A drone's arm has a folding joint, and we need the piece that locks it straight. It is worked by hand, often in gloves, without tools.

Take the joint's parting plane as z = 0, outboard positive. Inboard half: a 33.9 mm spigot from z = −12 to 0, with a greased O-ring in it, and behind that an M30 x 1.5 male thread from −15 to −45. Outboard half: a 33.9 mm spigot from 0 to 11, then a cone of 20° half angle, 36.8 mm across at z = 15.

Locked, your piece must bridge both spigots and carry 46 N m of bending without play. Unlocked, it stays on the arm and leaves everything ahead of z = −5.5 clear. A rivet's head at z = −54 ends its way back.

240 a year, used in dust and light rain.

A threaded sleeve does both jobs: it slides over the joint and pulls itself tight. It is 38 mm long and 42 across, turned from 6061-T6 with cone, bore and thread in one chucking, so that they run true.

The 34 mm bore leaves 0.1 mm on the spigots. That alone would rattle, so the mouth has a 20° cone that seats on the outboard half. A 1 mm gap stays open behind the inboard spigot; without it the sleeve could bottom there before the cone is tight.

Of the ten millimetres of thread, eight engage when locked, the rest standing over the relief ahead of the male thread; that is enough for hand force. Run back 21 mm, or 14 turns, the front edge stands at z = −6 and the arm is free, with the whole thread engaged.

Bending is mild: even at the bottom of the grip flutes, 46 N m / 3,000 mm³ = 15 MPa. The twelve flutes are 1 mm deep and milled. Anodising covers the thread too, but aluminium on aluminium still wants grease.

The part in CadQuery (millimetres):

```python
"""Lock sleeve."""

import math
import cadquery as cq

SPIGOT_D, SPIGOT_L, FLANGE_L = 33.9, 12, 15  # the sleeve bridges these two spigots
LOCK_D = 30
LOCK_L = 10
SLEEVE_D, SLEEVE_BORE, SLEEVE_GAP = 42, 34, 1  # the gap stays open behind the inner spigot, so that the cone takes the load
FLUTES, FLUTE_R, FLUTE_DEPTH, FLUTE_L = 12, 5.5, 1, 27
CONE_AT = 11
CONE_ANGLE = 20
CONE_SLOPE = math.tan(math.radians(CONE_ANGLE))
CONE_R = SPIGOT_D / 2 + CONE_SLOPE * (FLANGE_L - CONE_AT)
SLEEVE_FLOOR = -SPIGOT_L - SLEEVE_GAP
SLEEVE = [
    (LOCK_D / 2, SLEEVE_FLOOR - LOCK_L), (SLEEVE_D / 2, SLEEVE_FLOOR - LOCK_L), (SLEEVE_D / 2, FLANGE_L), (CONE_R, FLANGE_L),
    (SLEEVE_BORE / 2, FLANGE_L - (CONE_R - SLEEVE_BORE / 2) / CONE_SLOPE), (SLEEVE_BORE / 2, SLEEVE_FLOOR), (LOCK_D / 2, SLEEVE_FLOOR)]

sleeve = (
    cq.Workplane("XZ")
    .polyline(SLEEVE)
    .close()
    .revolve(360, (0, 0, 0), (0, 1, 0))
    .edges(cq.selectors.RadiusNthSelector(-1))
    .chamfer(1)
)

flutes = (
    cq.Workplane("XY", origin=(0, 0, FLANGE_L))
    .polarArray(SLEEVE_D / 2 + FLUTE_R - FLUTE_DEPTH, 180 / FLUTES, 360, FLUTES)
    .circle(FLUTE_R)
    .extrude(-FLUTE_L)
)

result = sleeve.cut(flutes)
```
